A handwheel feeds the table of a small milling machine through this screw, which travels with the table. Distances are from the table's right end face.
- Nut, fixed to the saddle: bronze, M16 × 1.5 right-hand, 24 mm long. Over the full travel its ends sweep from 18 to 277 mm inside the table, in a tunnel 24 mm wide.
- Bearings: two thrust ball bearings of 10 mm bore, with outermost faces at 0 and 29 mm outward, and a 10 mm plain bore between them.
- Handwheel hub: 10 mm bore, 27 mm long, starting 29 mm outward. It is driven by a 3 × 3 × 18 mm key centred 12 mm along it.
- Outside the hub: a 1.6 mm washer and two thin M8 nuts, 4 mm each, which set the end play.
- Feed force 500 N both ways, turned by hand.
- Greased, with some swarf.
- 3,000 a year.

C45 bar is strong enough unhardened for a hand feed and turns well. The screw is made between centres, so journal and thread run true to each other.

The thread is 288 mm long. It passes the nut's sweep by 10 mm at the bearing end and 19 mm at the free end, so the nut stays fully engaged. The free end needs no bearing of its own, since the nut supports the screw.

A collar 18 mm across and 5 mm wide pushes on the inner bearing. The hub pushes on the outer one and is held by the M8 nuts. The M8 end is therefore the weakest section under the feed force: 500 N/36.6 mm² = 14 MPa, which is little.

The 9.96 mm journal runs with 0.04 mm of play in its bore. It ends 2 mm inside the hub, so the washer presses on the hub and not on the shaft's shoulder. A relief 3 mm wide between collar and thread lets the threading tool run out.

CAD program (FreeCAD, mm):

```python
"""Table lead screw; z = 0 is the hub's inner end, 29 mm outward of the table's right end face, and z points outward."""

import FreeCAD as App
import Part
from FreeCAD import Vector
from math import radians, tan

UP, DOWN = Vector(0, 0, 1), Vector(0, 0, -1)
CENTRE_DEPTH = 2.2  # 60 degree centre holes
RUNNING = 0.04
FLANK = tan(radians(30))
LEAD_D = 16
JOURNAL_D = 10
COLLAR_D = 18
COLLAR_W = 5
RELIEF_D = 13.8
RELIEF_W = 3
# DIN 6885 A; seat: how deep it lies in shaft
WHEEL_KEY_WIDTH, WHEEL_KEY_LENGTH, WHEEL_KEY_SEAT = 3, 18, 1.8
WHEEL_KEY_Z = 12
X_SEAT_L = 29
X_THREAD_L = 288
WHEEL_HUB_L = 27
WHEEL_THREAD = 8
WHEEL_THREAD_END = 39.5


def turn(points):
    """Revolves an outline of (radius, z)."""
    corners = [Vector(r, 0, z) for r, z in points]
    profile = Part.Face(Part.makePolygon(corners + corners[:1]))
    return profile.revolve(Vector(0, 0, 0), UP, 360)


def centre_holes(z0, z1):
    """In both ends of a shaft."""
    radius = FLANK * CENTRE_DEPTH
    return [
        Part.makeCone(0, radius, CENTRE_DEPTH, Vector(0, 0, z0 + CENTRE_DEPTH), DOWN),
        Part.makeCone(0, radius, CENTRE_DEPTH, Vector(0, 0, z1 - CENTRE_DEPTH), UP),
    ]


def keyseat(shaft_d, width, length, depth, z):
    x, r = shaft_d / 2 - depth, width / 2
    low, high = z - length / 2 + r, z + length / 2 - r
    a, b = Vector(x, -r, low), Vector(x, r, low)
    c, d = Vector(x, r, high), Vector(x, -r, high)
    slot = Part.Wire([
        Part.Arc(a, Vector(x, 0, low - r), b).toShape(),
        Part.LineSegment(b, c).toShape(),
        Part.Arc(c, Vector(x, 0, high + r), d).toShape(),
        Part.LineSegment(d, a).toShape(),
    ])
    return Part.Face(slot).extrude(Vector(depth, 0, 0))


seat = X_SEAT_L
thread = X_THREAD_L

journal, major, back = (JOURNAL_D - RUNNING) / 2, LEAD_D / 2, -seat - COLLAR_W
start, end, stub, tip = back - RELIEF_W, back - RELIEF_W - thread, WHEEL_THREAD / 2, WHEEL_THREAD_END
screw = turn([
    (0, tip), (stub - 0.8, tip), (stub, tip - 0.8), (stub, WHEEL_HUB_L - 2), (journal, WHEEL_HUB_L - 2), (journal, -seat), (COLLAR_D / 2, -seat),
    (COLLAR_D / 2, back), (RELIEF_D / 2, back), (RELIEF_D / 2, start), (major, start), (major, end + 1), (major - 1, end), (0, end)])
for hole in centre_holes(end, tip):
    screw = screw.cut(hole)
screw = screw.cut(keyseat(JOURNAL_D, WHEEL_KEY_WIDTH, WHEEL_KEY_LENGTH, WHEEL_KEY_SEAT, WHEEL_KEY_Z))

result = screw
Part.show(result)
```
